In a robotic mower, a carriage with the blade motor rides on two rods and is raised by a screw. This piece holds the upper ends. Datum: the screw's axis, x away from the blade motor, z up from the base's three mounting bosses.

- Bosses, with pilots for 4.2 mm screws: (-4,±47), (62.5,0).
- Rods: 8 mm, at (-6,±26), ending at z 90.
- Screw's upper bearing: 19 x 6 mm, z 81 to 87, pressed in from below.
- Gear motor: hangs from z 84, shaft at (25,0), 12 mm boss. Three M3 screws on a 15.5 mm radius about (32,0). Body 37 mm across, 66 mm long.
- Carriage: enters from the -x side, reaches x 11.5 and y ±34, and must stop at z 84. Only its two bushes, 15 mm across round the rods, reach that height; at the screw's nut it stays below z 65.
- Gears turn above z 93: 38 mm across on the screw, flange included, and 20 mm on the motor's shaft.
- Loads: 400 N upward at the stop; 50 N sideways at each rod.
- Dry. 40,000 a year.

Rods, screw and gear motor must keep their distances, so one piece holds all three. It is a hood, open toward the blade motor for the carriage, moulded in PA6-GF30 for stiffness, with 3.5 mm walls.

- The top plate's underside is at z 84. It is both the motor's seat and the carriage's upper stop.
- Blind sockets of 8.05 mm take the rods' ends and leave 1 mm above them. A lead-in helps both rods enter at once.
- The bearing seat is bored after moulding to 18.95 mm, since a moulded bore would not hold the press fit.
- The side load, 100 N at about 87 mm height, tips the hood over feet 66.5 mm apart: 100 x 87 / 66.5 = 131 N at one screw. The stop's 400 N acts close to the two front feet, about 200 N each.
- The walls lean 1 degree, and 3 degrees at the open mouth, where the mould's halves slide past each other.

The model, in CadQuery:

```python
"""Lift tower. Here x runs from the blade motor's axis and z from the lawn: the brief's datum lies at (56, 0, 140)."""

import math
import cadquery as cq


def box(x0, x1, y0, y1, r=0):
    return [(x0, y0, r), (x1, y0, r), (x1, y1, r), (x0, y1, r)]


def pad(x, y, length, width, r=0):
    return box(x - length / 2, x + length / 2, y - width / 2, y + width / 2, r)


WALL = 3.5
DRAFT, SHUT_OFF = 1, 3  # the lean of walls, and of edges along which the mould's halves shut on each other
COVE, SMALL_COVE = 1, 0.7  # the radii of inside corners where a larger one would leave a lump, or meet a neighbour
CLEAR_D = 4.6
SEAT_TIGHT = 0.05
SEAT_LEAD = 0.6
GUIDE_AT = (50, 26)
SCREW_A = 56
GEAR_MODULE = 1
PINION_TEETH = 18
GEAR_TEETH = 32
TOWER_MOUTH = 41
PINION_A = SCREW_A + GEAR_MODULE * (PINION_TEETH + GEAR_TEETH) / 2
LIFT_MOTOR_A = PINION_A + 7
TOWER, TOWER_Z, TOWER_FOOT, TOWER_FEET = [(30, 38.5), (64, 38.5, 14), (111, 16, 18)], 224, 140, [(52, -47), (52, 47), (118.5, 0)]


def tan(degrees):
    return math.tan(math.radians(degrees))


def polar(r, degrees, about=(0, 0)):
    return about[0] + r * math.cos(math.radians(degrees)), about[1] + r * math.sin(math.radians(degrees))


def both(places):
    """Each place on the left and on the right."""
    return [(p[0], side * p[1], *p[2:]) for p in places for side in (-1, 1)]


def whole(half):
    """A closed outline from its right half, given from front to rear."""
    return [(p[0], -p[1], *p[2:]) for p in half if p[1]] + half[::-1]


def turns(corners):
    """Each corner's place, the ways into and out of it, and the angle between them."""
    spots = [cq.Vector(c[0], c[1]) for c in corners]
    ways = [(spot - before).normalized() for before, spot in zip(spots[-1:] + spots, spots)]
    return [(spot, a, b, math.atan2(a.cross(b).z, a.dot(b))) for spot, a, b in zip(spots, ways, ways[1:] + ways[:1])]


def grown(corners, by):
    """Corners (x, y, radius), moved outward."""
    moved = []
    for corner, (spot, a, b, _) in zip(corners, turns(corners)):
        spot = spot + cq.Vector(a.y + b.y, -a.x - b.x) * (by / (1 + a.dot(b)))
        moved.append((spot.x, spot.y, corner[2] + by if corner[2:] and corner[2] else 0))
    return moved


def outline(corners, z=0, grow=0):
    """A closed wire through corners (x, y, radius), moved outward by grow."""
    bends = []
    for (x, y, r), (_, a, b, turn) in zip(grown(corners, grow), turns(corners)):
        spot, leg = cq.Vector(x, y, z), r * math.tan(abs(turn) / 2)
        bends.append((spot - a * leg, spot + (b - a).normalized() * (r / math.cos(turn / 2) - r), spot + b * leg, r))
    edges = []
    for (start, middle, end, r), after in zip(bends, bends[1:] + bends[:1]):
        if r:
            edges.append(cq.Edge.makeThreePointArc(start, middle, end))
        if (after[0] - end).Length > 1e-5:
            edges.append(cq.Edge.makeLine(end, after[0]))
    return cq.Wire.assembleEdges(edges)


def prism(corners, z0, z1, grow=0, draft=DRAFT):
    """An outline that holds at z0 and draws in toward z1 by the draft."""
    ends = [outline(corners, z0, grow), outline(corners, z1, grow - abs(z1 - z0) * tan(draft))]
    return cq.Workplane(obj=cq.Solid.makeLoft(ends, True))


def peg(at, z0, z1, d, draft=DRAFT):
    """A round boss or hole, d across at z0, that draws in toward z1."""
    height = abs(z1 - z0)
    base, way = cq.Vector(at[0], at[1], z0), cq.Vector(0, 0, math.copysign(1, z1 - z0))
    if not draft:
        return cq.Solid.makeCylinder(d / 2, height, base, way)
    return cq.Solid.makeCone(d / 2, d / 2 - height * tan(draft), height, base, way)


def seat(at, floor, mouth, bore, lead=SEAT_LEAD):
    """A straight bore with a lead-in at its mouth."""
    way = math.copysign(1, mouth - floor)
    return cq.Workplane(obj=peg(at, floor, mouth, bore, 0)).union(
        peg(at, mouth - way * lead, mouth, bore, -math.degrees(math.atan2(0.35, lead)))
    )


GUIDES = both([GUIDE_AT])
LIFT_MOTOR_SCREWS = [polar(15.5, a, (LIFT_MOTOR_A, 0)) for a in (0, 120, 240)]
TOWER_SEAT = ((SCREW_A, 0), TOWER_Z + 3, TOWER_Z - 3, 19 - SEAT_TIGHT)


def tower_form(depth=0):
    return prism(whole(TOWER), TOWER_Z + WALL - depth, TOWER_FOOT - depth, -depth, -DRAFT)


def tower_mouth():
    low, high = TOWER_FOOT - 1, TOWER_Z + 40
    slope = [(TOWER_MOUTH + (z - TOWER_Z) * tan(SHUT_OFF), z) for z in (low, high)]
    return cq.Workplane("XZ").polyline([(0, low), *slope, (0, high)]).close().extrude(300, both=True)


top = TOWER_Z + WALL
lift_tower = tower_form()
for x, y in TOWER_FEET:
    foot = pad(x - 4 * (not y), y * 0.92, 11 + 8 * (not y), 11 + 8 * bool(y), 5)
    lift_tower = lift_tower.union(prism(foot, TOWER_FOOT, TOWER_FOOT + WALL))

room = tower_form(WALL).faces(">Z").edges().fillet(COVE)
lift_tower = lift_tower.cut(room).cut(tower_mouth())

# blind sockets that hold the rods' upper ends and the lead screw's upper 626 bearing, seat for the gear motor
for p in GUIDES:
    lift_tower = lift_tower.union(peg(p, top - 1, top + 6, 14))
lift_tower = (
    lift_tower
    .union(peg((SCREW_A, 0), TOWER_Z + 1, TOWER_Z - 3, 25))
    .union(peg((SCREW_A, 0), top - 1, top + 2.5, 25))
)
# the round feet of the bosses, above and below the roof
lift_tower = (
    lift_tower.edges()
    .filter(lambda e: e.IsClosed() and min(abs(e.Center().z - z) for z in (top, TOWER_Z)) < 0.1)
    .fillet(SMALL_COVE)
)

lift_tower = lift_tower.cut(seat(*TOWER_SEAT))
for p in GUIDES:
    lift_tower = lift_tower.cut(peg(p, TOWER_Z - 1, top + 3.5, 8.05, 0)).cut(peg(p, TOWER_Z, TOWER_Z + 0.6, 9.2, 45))
lift_tower = (
    lift_tower
    .copyWorkplane(cq.Workplane("XY", origin=(0, 0, TOWER_Z)))
    .pushPoints([(SCREW_A, 0)]).circle(15.5 / 2).cutBlind(WALL + 3)
    .pushPoints([(PINION_A, 0)]).circle(12.3 / 2).cutBlind(WALL)
    .pushPoints(LIFT_MOTOR_SCREWS).circle(3.4 / 2).cutBlind(WALL)
    .copyWorkplane(cq.Workplane("XY", origin=(0, 0, TOWER_FOOT)))
    .pushPoints(TOWER_FEET).circle(CLEAR_D / 2).cutBlind(5)
)

result = lift_tower
```
